Fourteen push rods need a front guide, and a lid above needs an anchor and an end stop.
- Datum: middle of the rear face, at height 0, which bears on a cylinder block 19 high.
- Rods, 3 mm: twelve at height 14, pitch 9, x = ±4.5 to ±49.5; two at x = ±64, height 8.3.
- Their return springs press on the rear face, 106 N in all at full stroke.
- The block has M3 threads at x = ±18 and ±54 and 3 mm dowels at ±36, all at height 4.5.
- A cradle stands 7 in front. A 1.5 mm sponge gasket between should be squeezed to about 1.
- The lid's hinge axis is at height 31, above the rear face. Its knuckles sweep a radius of 5.6 mm.
- Two torsion springs, at x = -53.5 and 32, each send a 1.26 mm wire leg down, 3 in front of the rear face, to height 20. Each loads it with up to 175 N mm.
- When fully open, the lid comes to rest against the rear face at height 20.3.
- Side frames: 148 apart. 1,500 a year.

The stop and the spring legs make this more than a guide: it has to stand above the block. At 25 mm high it gives the lid 6 mm of free rear face to land on, stays 0.4 mm under the turning knuckles, and takes 5 mm of each leg in a 1.5 mm hole, 6 deep.

The thickness is 6 mm, which leaves 1 mm for the gasket. In it the rods run in reamed 3.08 mm holes. All fourteen are cut in one set-up with the two dowel holes, so the guides stay in line with the cylinders behind. Four counterbored M3 screws hold the plate, with their heads below the face. They sit lower than the springs, whose 106 N (89 N at height 14, 17 N at 8.3) tips the plate forward about its lower edge. With the legs' 350 N mm that makes 1,740 N mm, which at a height of 4.5 is about 97 N on each screw. Tightened to 1 N m, an M3 clamps with some 1,600 N, so the plate stays on the block.

Milled 6061, anodised, suits reamed holes at this close pitch. The width is 147 mm, 0.5 clear of each frame. The front upper edge has a 1.5 mm chamfer.

The part in FreeCAD (millimetres):

```python
"""Rod plate, lying on its rear face: y is the brief's height plus 110, and z runs from the rear face to the front.
So DOWN points to the rear face, and FRONT to the lower edge."""

import FreeCAD as App
import Part
from FreeCAD import Vector

DOWN = Vector(0, 0, -1)
FRONT = Vector(0, -1, 0)
SIDES = (-1, 1)
CLEAR = {2: 2.4, 2.5: 2.9, 3: 3.4, 4: 4.5, 5: 5.5}  # ISO 273 medium
SLIP = 0.02
HOOK_HOLE = (1.5, 6)
COIL_X = (-53.5, 32)
FIT_Z = 124
FIT_PITCH = 9
RESERVOIRS = [(k - 5.5) * FIT_PITCH for k in range(12)]
CORE_HALF = 74
BLOCK_Z = (110, 129)
ROD_PLATE_T, ROD_PLATE_TOP, ROD_PLATE_CHAMFER, ROD_PLATE_SCREWS = 6, 135, 1.5, [(s * x, 114.5) for s in SIDES for x in (18, 54)]
ROD_PLATE_DOWELS = [(s * 36, 114.5) for s in SIDES]
PUSH_D = 3
SEAL_RODS = [(s * 64, 118.3) for s in SIDES]


def rod(d, start, way, length):
    """A cylinder."""
    return Part.makeCylinder(d / 2, length, Vector(*start), way)


HOOK_Y = -ROD_PLATE_T / 2  # from the hinge
CYLINDERS = [*((x, FIT_Z) for x in RESERVOIRS), *SEAL_RODS]
ROD_PLATE_HOLES = [*(rod(PUSH_D + 0.08, (x, z, ROD_PLATE_T), DOWN, ROD_PLATE_T) for x, z in CYLINDERS),
                   *(h for p in ROD_PLATE_SCREWS for h in (rod(6, (*p, ROD_PLATE_T), DOWN, 3.2), rod(CLEAR[3], (*p, ROD_PLATE_T), DOWN, ROD_PLATE_T))),
                   *(rod(3 + SLIP, (*p, ROD_PLATE_T), DOWN, ROD_PLATE_T) for p in ROD_PLATE_DOWELS),
                   *(rod(HOOK_HOLE[0], (x, ROD_PLATE_TOP, -HOOK_Y), FRONT, HOOK_HOLE[1]) for x in COIL_X)]

plate = Part.makeBox(2 * CORE_HALF - 1, ROD_PLATE_TOP - BLOCK_Z[0], ROD_PLATE_T, Vector(-CORE_HALF + 0.5, BLOCK_Z[0], 0))
top_edge = [e for e in plate.Edges
            if abs(e.CenterOfMass.y - ROD_PLATE_TOP) < 1e-6 and abs(e.CenterOfMass.z - ROD_PLATE_T) < 1e-6]
plate = plate.makeChamfer(ROD_PLATE_CHAMFER, top_edge)
plate = plate.cut(ROD_PLATE_HOLES)

result = plate
Part.show(result)
```
